In each of a quadcopter's four rotor drives, this wheel passes a motor pinion's power up to the propeller; 400,000 are needed a year. The pinion has 11 teeth of module 0.3, 20°, shifted +0.35, on an axis 11.1 mm away. Heights are from the upper bearing's top face: the pinion's teeth span -0.3 to 2.6 mm; the steel shaft ends in a 1.8 mm knurl 11.45 mm long, its head is 21.55 mm from its tip, and the bearings measure 9.8 mm over their faces and need 0.3 mm of end play. A fixed neck of 6.2 mm bore ends at 15.1 mm, and above it the propeller's socket, 5.0 mm round with flats 3.8 mm apart, runs from 16.7 to 22.1 mm; a 1.7 mm screw enters 5.6 mm from above. The wheel turns at up to 5,800 rpm with 7 mN m, 15 in starting, and runs dry.

Centres of 11.1 mm at module 0.3 call for 74 teeth in all, so the wheel has 63. They are shifted -0.35 to match the pinion, with 0.1 mm of backlash. In starting, a tooth carries 15 / 9.45 = 1.6 N on a 2.2 mm face, roughly 6 MPa. Acetal takes that easily and runs dry, and moulding forms teeth and hub in one piece.

The hub is long, because the propeller sits above the neck. It is about 5 mm across and ends in two flats, 3.6 mm apart, for the socket. The screw gets a 1.35 mm pilot in its top.

The bore is blind and 11.45 mm deep. Pressed on until the shaft meets its floor, the wheel stands 21.55 - 11.45 = 10.1 mm from the shaft's head, which leaves the 0.3 mm of end play over 9.8 mm of bearings. A 1 mm hole above the floor lets the trapped air out.

CAD program (CadQuery, mm):

```python
"""Main gear, on the z axis; the upper bearing's top face lies at z = 29.4."""

import math
import cadquery as cq

WALL = 0.92  # thickness of the web
RIB_DRAFT = 0.6  # hub, flats and vent
ARM_SEAM_Z = 29
MODULE = 0.3
GEAR_TEETH = 63
SHIFT = 0.35
BACKLASH = 0.1
PRESS = 0.04
BUSH_FLANGE_T = 0.4
END_PLAY = 0.15  # at each end, with the gear pressed on until the shaft meets the floor of its bore
KNURL_D = 1.8
SHAFT_TOP_Z = 41
GEAR_Z = ARM_SEAM_Z + BUSH_FLANGE_T + END_PLAY
GEAR_FACE, GEAR_RIM_R, GEAR_HUB_D, GEAR_HOLES = 2.2, 7.8, 4.8, (5, 5.3, 3)  # holes: count, radius, diameter
GEAR_VENT_D, PROP_PILOT_Z = 1, 44.5
DRIVE_Z = 46
DRIVE_TOP_Z = 51.5
DRIVE_FLATS = 3.6
PROP_PILOT_D = 1.35


def tan(angle):
    return math.tan(math.radians(angle))


def polar(r, angle):
    return r * math.cos(math.radians(angle)), r * math.sin(math.radians(angle))


def post(d, free_z, root_z, angle=RIB_DRAFT):
    """A round post or core pin, d across at its free end."""
    high = abs(root_z - free_z)
    way = cq.Vector(0, 0, 1 if root_z > free_z else -1)
    return cq.Workplane(obj=cq.Solid.makeCone(d / 2, d / 2 + high * tan(angle), high, cq.Vector(0, 0, free_z), way))


def gear_plan(teeth, shift, addendum):
    """Involute teeth of 20 degrees with the deep root of fine moulded gears, one of them centred on +x."""
    pitch = MODULE * teeth / 2
    base, root, tip = pitch * math.cos(math.radians(20)), pitch + MODULE * (shift - 1.4), pitch + MODULE * (shift + addendum)
    involute = lambda r: math.sqrt((r / base) ** 2 - 1) - math.acos(base / r)
    thick = MODULE * (math.pi / 2 + 2 * shift * tan(20)) - BACKLASH / 2
    half = lambda r: math.degrees(thick / (2 * pitch) + involute(pitch) - involute(r))
    middle, step = (root + tip) / 2, 360 / teeth
    plan = cq.Workplane("XY", origin=(0, 0, GEAR_Z)).moveTo(*polar(root, -half(root)))
    for k in range(teeth):
        a = k * step
        if k > 0:
            plan = plan.lineTo(*polar(root, a - half(root)))
        plan = (
            plan.threePointArc(polar(middle, a - half(middle)), polar(tip, a - half(tip)))
            .lineTo(*polar(tip, a + half(tip)))
            .threePointArc(polar(middle, a + half(middle)), polar(root, a + half(root)))
        )
    return plan.close()


def drive_stub():
    """The end of the gear's hub, with two flats."""
    plane = cq.Workplane("XY", origin=(0, 0, DRIVE_Z))
    high = DRIVE_TOP_Z - DRIVE_Z
    flats = plane.rect(GEAR_HUB_D + 2, DRIVE_FLATS).extrude(high, taper=RIB_DRAFT)
    return post(GEAR_HUB_D - 2 * high * tan(RIB_DRAFT), DRIVE_TOP_Z, DRIVE_Z).intersect(flats)


def shaft_bore():
    """Bore of the main gear: tight on the knurl, with a lead-in; its floor stops on the shaft's end and sets the end play."""
    r = (KNURL_D - PRESS) / 2
    return (
        cq.Workplane("XZ")
        .polyline([(0, GEAR_Z), (r + 0.06, GEAR_Z), (r, GEAR_Z + 0.3), (r, SHAFT_TOP_Z - 0.25), (r - 0.17, SHAFT_TOP_Z), (0, SHAFT_TOP_Z)])
        .close()
        .revolve(360, (0, 0, 0), (0, 1, 0))
    )


pilot = cq.Workplane("XY", origin=(0, 0, PROP_PILOT_Z)).circle(PROP_PILOT_D / 2).extrude(DRIVE_TOP_Z - PROP_PILOT_Z)

gear = (
    gear_plan(GEAR_TEETH, -SHIFT, 1)
    .extrude(GEAR_FACE)
    .faces(">Z")
    .workplane()
    .circle(GEAR_RIM_R)
    .cutBlind(WALL - GEAR_FACE)
    .polarArray(GEAR_HOLES[1], 180, 360, GEAR_HOLES[0])
    .hole(GEAR_HOLES[2])
    .union(post(GEAR_HUB_D + 0.05, DRIVE_Z, GEAR_Z + WALL))
    .union(drive_stub())
    .faces(">Z")
    .edges()
    .chamfer(0.3)
    .cut(shaft_bore())
    .cut(post(GEAR_VENT_D, SHAFT_TOP_Z, PROP_PILOT_Z))
    .cut(pilot)
)

result = gear
```
